- Forms the threaded mouth of a transformer's filler pipe. Oil goes in here under vacuum, then a level gauge is screwed in and seals the tank for life.
- Datum: the pipe's upper end. The pipe is mild steel, 48.3 mm outside with a 3.2 mm wall, and is galvanised with the cover after welding.
- The gauge has a G 1 1/4 outside thread, from 4 to 18 mm below the face of its hexagon. The hexagon is 50 mm across flats, with its corners turned to 56 mm.
- A flat rubber ring, 49 x 42.2 x 2 mm, seals under the hexagon. It must be squeezed to 1.6 mm, with metal taking the rest of the tightening force.
- A float 32 mm in diameter passes through.
- Pressure: full vacuum inside and out while filling, later up to 40 kPa inside.
- Outdoors, oil to 100 °C.
- Yearly need: 300.

The pipe is 41.9 mm inside, as wide as a G 1 1/4 thread, so the mouth is a separate thick ring. I turn it from thick S235 tube, which wastes less than solid bar and welds to the pipe.

A skirt 6 mm deep, bored to 49 mm, slips over a pipe of 48.3 mm until the pipe's end meets a shoulder. That squares the socket up, and puts the weld 6 mm below the thread, where its heat does less harm. This tube is sold to ±0.5 mm, so a pipe may measure 48.8 mm, and a closer bore of 48.6 mm would be 0.2 mm too tight for it. Round the thinnest pipe, 47.8 mm, the gap is 0.6 mm a side, which the weld bridges. The thread is masked from the zinc.

The thread is 17 mm long, with a 43 mm relief above it. The float has over 3 mm a side to pass.

The ring lies in a recess 50.5 mm wide and 1.6 mm deep. The hexagon's corners land on the rim round it, so the rubber is squeezed by 0.4 mm and no more. The 57 mm outside gives those corners their rim, and leaves a 4 mm skirt to weld.

CAD program (CadQuery, mm):

```python
"""Filler socket."""

import cadquery as cq

G1_QUARTER = 41.91
SEAL_GAP = 1.6
FILLER_SEAT = 20
FILLER_FACE = FILLER_SEAT + SEAL_GAP
FILLER_SOCKET = (57, -6, FILLER_FACE)
FILLER_BORE = [(49, -6, 0), (G1_QUARTER, 0, 17), (43, 17, FILLER_SEAT), (50.5, FILLER_SEAT, FILLER_FACE)]


def step(d, start, end):
    """One cylindrical step of a turned piece, or of its bore."""
    return cq.Workplane("XY", origin=(0, 0, start)).circle(d / 2).extrude(end - start)


low = 0.5
high = 0.5

part = (
    step(*FILLER_SOCKET)
    .faces("<Z").edges().chamfer(low)
    .faces(">Z").edges().chamfer(high)
)
for d, start, end in FILLER_BORE:
    part = part.cut(step(d, start, end))

result = part
```
